- This part carries the moving electrodes of a vacuum capacitor and is itself the innermost one. It moves 20 mm along its axis.
- Datum: its lowest face, z = 0.
- Four cylinders hang from it, 20 mm long, inside/outside 47.4/49, 53.4/55, 59.4/61 and 65.4/67 mm, with their upper ends at z = 23.5, 27, 30.5 and 34.
- Between them stand fixed cylinders of opposite polarity: 44.4/46, 50.4/52, 56.4/58 and 62.4/64, topping out at z = 18, 21.5, 25 and 28.5. Up to 15 kV: keep about 0.7 mm at the sides, 1.5 mm at the tips.
- A lifting sleeve with a 26.9 mm foot stands inside, its underside at z = 1.
- A bellows of 39 mm diameter surrounds the sleeve from z = 2 upward.
- Free height: up to z = 50.
- The sleeve takes the air load; this part carries only the electrodes and 50 A rms at 13.56 MHz.
- 2,000 needed yearly.

The bellows must sit inside the electrode, so the plate becomes a flanged cup. Its outside, 43 mm, faces the first fixed cylinder across 0.7 mm. Its 41 mm bore leaves 1 mm round the bellows. The 1 mm wall is enough, since no air load passes through it.

Oxygen-free copper suits the current and the vacuum. A forged cup saves most of the boring, and turning finishes it.

Under the flange are four stepped spigots, each 3.5 mm high and 0.04 mm smaller than its cylinder's bore. The open steps can be reached by a turning tool, chamfers lead the cylinders on, and each underside stays 2 mm above the fixed tip below it.

The floor is 2 mm thick, with a recess 1 mm deep that centres the sleeve's foot for a flat brazed joint. The mouth opens in a 10 mm cone, which removes about 65 g from the moving mass. The cup's lower edge and the flange's upper edge are rounded to 0.8 mm to keep the field low.

The part in OpenSCAD (millimetres):

```openscad
// Moving plate. A stepped flange on a cup, which is the innermost electrode and takes the foot of the sleeve.

$fn = 180;

EDGE = 0.3;
BRAZE_PLAY = 0.04;  // on the diameter of brazed seats
PAIRS = 4;
GAP = 0.7;
WALL = 0.8;
CYLINDER_H = 20;
STEP = 3.5;
CUP_D = 43;
CUP_BORE = 41;
CUP_FLOOR = 2;
CUP_FLANGE = 2;
CUP_CONE = 10;
CUP_H = CYLINDER_H + PAIRS * STEP + CUP_FLANGE;
BELLOWS_BORE = 27;
CUFF_PLAY = 0.1;
CUFF_D = BELLOWS_BORE - CUFF_PLAY;
SLEEVE_SEAT = 1;

// Cylinders count from the inside: even ones are fixed, odd ones move.
function cylinder_bore(n) = CUP_D + 2 * GAP + 2 * n * (GAP + WALL);

// The diameter and z of each seat.
MOVING_SEATS = [for (i = [0 : PAIRS - 1])
    [cylinder_bore(2 * i + 1) - BRAZE_PLAY, CYLINDER_H + i * STEP]];
CUP_FLANGE_D = cylinder_bore(2 * PAIRS - 1) + 2 * WALL;

// A counterclockwise quarter circle about [x, z].
function quarter(x, z, r, start) =
    [for (i = [0 : 12]) [x + r * cos(start + i * 7.5), z + r * sin(start + i * 7.5)]];

// The chamfered steps, from the cup out to the largest seat.
function steps() = [
    for (i = [0 : PAIRS - 1])
        let (
            inner = (i == 0 ? CUP_D : MOVING_SEATS[i - 1][0]) / 2,
            r = MOVING_SEATS[i][0] / 2,
            z = MOVING_SEATS[i][1]
        )
        each [[inner, z], [r - EDGE, z], [r, z + EDGE]]
];

module plate() {
    cuff_r = (CUFF_D + BRAZE_PLAY) / 2;
    rotate_extrude()
        polygon(concat(
            [[0, 0]],
            quarter(CUP_D / 2 - WALL, WALL, WALL, -90),
            steps(),
            [
                [MOVING_SEATS[PAIRS - 1][0] / 2, CUP_H - CUP_FLANGE],
                [CUP_FLANGE_D / 2, CUP_H - CUP_FLANGE]
            ],
            quarter(CUP_FLANGE_D / 2 - WALL, CUP_H - WALL, WALL, 0),
            [
                [CUP_BORE / 2 + CUP_CONE, CUP_H],
                [CUP_BORE / 2, CUP_H - CUP_CONE],
                [CUP_BORE / 2, CUP_FLOOR],
                [cuff_r, CUP_FLOOR],
                [cuff_r, CUP_FLOOR - SLEEVE_SEAT],
                [0, CUP_FLOOR - SLEEVE_SEAT]
            ]
        ));
}

plate();
```
